A link joins a swinging arm to the bar that opens a disconnector's blades. From the arm's 6 mm pin to the bar's 7.94 mm core is 93 mm. It pushes with up to 400 N on opening and pulls as much on closing, turning at both ends.

In the closed position a 12.7 mm shaft crosses beside it. The shaft's axis is 14.6 mm from the line between the pins, 31 mm along from the arm pin. Spacers on the bar leave 7 mm for the link's thickness and its play. Indoor use, five operations an hour at most; 6,000 links a year.

The crossing shaft decides the outline. Its surface is 14.6 - 6.35 = 8.3 mm from the link's centre line. I make the arm eye 13 mm across and the bar eye 16 mm, joined by straight tangents. Beside the shaft the link is then about 14 mm wide and clears it by 1.3 mm. A constant 16 mm width would leave only 0.3 mm.

The link is blanked from 2.66 mm DC01 sheet, then tumbled and zinc-plated. As a pin-ended strut it buckles at about π² x 210,000 x 20.4/93² = 4.9 kN, far above 400 N. Net tension at the small eye is 400/((13 - 6.2) x 2.66) = 22 MPa.

Both holes have 0.2 mm of running play.

CAD program (build123d, mm):

```python
"""Link."""

from math import asin, degrees
from build123d import *

PLAY = 0.2
CORE_D = 7.938
PIN_D = 6
LINK_L, LINK_T, LINK_EYE, LINK_TIP = 93, 2.66, 8, 6.5


def eyes(length, r0, r1):
    """Outline round two eyes on the x axis."""
    angle = 90 - degrees(asin((r0 - r1) / length))
    far = Vector(length, 0)
    with BuildSketch(mode=Mode.PRIVATE) as outline:
        with BuildLine():
            near_end = CenterArc((0, 0), r0, angle, 360 - 2 * angle)
            far_end = CenterArc(far, r1, -angle, 2 * angle)
            Line(near_end @ 1, far_end @ 0)
            Line(far_end @ 1, near_end @ 0)
        make_face()
    return outline.sketch


length = LINK_L
t = LINK_T
r0 = LINK_EYE
d0 = CORE_D + PLAY
r1 = LINK_TIP
d1 = PIN_D + PLAY

with BuildPart() as p:
    extrude(eyes(length, r0, r1), amount=t / 2, both=True)
    Hole(d0 / 2)
    with Locations((length, 0)):
        Hole(d1 / 2)

result = p.part
```
